- Purpose: spread the jet of an inlet port over a whole channel, so that beads drift evenly towards a filter downstream.
- Flow: 2 l/min of a water-based liquid, about 30 mPa s, 55 mm deep.
- Datum: channel floor, on the centreline.
- Inlet: a 9 mm bore, 27 mm up, which ends about 5 mm before this part.
- Guides: on each bank a pair of upright ribs with 3 mm between them, 60 mm high, reaching in to 40 mm from the centreline. Behind them the banks stand at 43 mm, with ridges of 0.25 mm and an R3 cove at the floor.
- Beads of 2.5 mm and more are dropped in downstream and must not get back to the inlet.
- It must lift out by hand for cleaning, with dry fingers.
- Quantity: 20 a year.

The jet leaves the port at 33,300 / 63.6 = 520 mm/s, far too fast for drifting beads. It strikes a blank middle, where no hole comes within 9 mm of its axis, and has to spread before it can pass.

Around this are 138 holes of 2 mm at 5 mm pitch. Together they open 434 mm², so the liquid leaves them at about 77 mm/s in many small jets, which the channel then slows. They reach from about 4 to 50 mm over the floor, nearly the whole depth. At 2 mm they also stop a 2.5 mm bead.

The plate is 2 mm thick, which leaves 0.5 mm on each face between the ribs. It is 84.5 mm wide, 0.5 mm clear of the ridges on each side, and its lower corners are rounded to R3 for the coves. At 68 mm high it stands out of the liquid, and a tab 24 mm wide rises 16 mm more for the fingers.

It is printed in resin standing on its lower edge, so both faces are free of supports.

CAD program (FreeCAD, mm):

```python
"""Diffuser. Flat, with its lower edge on the X axis."""

import FreeCAD as App
import Part
from FreeCAD import Vector
import math

LEAD_IN = 0.4
FLOOR_W = 86
COVE_R = 3
BANK_RIPPLE = 0.25
INLET_H = 27
SLIDE_PLAY = 0.5  # a side, between the diffuser and the banks' ridges
DIFFUSER_T = 2
DIFFUSER_H = 68
DIFFUSER_HOLE_D, DIFFUSER_PITCH, DIFFUSER_COLUMNS, DIFFUSER_ROWS = 2, 5, 15, 10
TARGET_D = 20
TAB_W, TAB_H = 24, 16
CLEAR_W = FLOOR_W - 2 * (BANK_RIPPLE + SLIDE_PLAY)  # the diffuser's width

plate = Part.makeBox(CLEAR_W, DIFFUSER_H, DIFFUSER_T, Vector(-CLEAR_W / 2, 0, 0))
tab = Part.makeBox(TAB_W, DIFFUSER_H + TAB_H, DIFFUSER_T, Vector(-TAB_W / 2, 0, 0))
diffuser = plate.fuse(tab).removeSplitter()
corners = [e for e in diffuser.Edges if e.BoundBox.ZLength > DIFFUSER_T / 2]
diffuser = diffuser.makeFillet(COVE_R, corners)
rims = [e for e in diffuser.Edges if e.BoundBox.ZLength < DIFFUSER_T / 2]
diffuser = diffuser.makeChamfer(LEAD_IN, rims)

holes = []
for column in range(DIFFUSER_COLUMNS):
    for row in range(DIFFUSER_ROWS):
        x = (column - (DIFFUSER_COLUMNS - 1) / 2) * DIFFUSER_PITCH
        y = (row - (DIFFUSER_ROWS - 1) / 2) * DIFFUSER_PITCH
        if math.hypot(x, y) > TARGET_D / 2:
            holes.append(Part.makeCylinder(DIFFUSER_HOLE_D / 2, DIFFUSER_T, Vector(x, INLET_H + y, 0)))
diffuser = diffuser.cut(holes)

result = diffuser
Part.show(result)
```
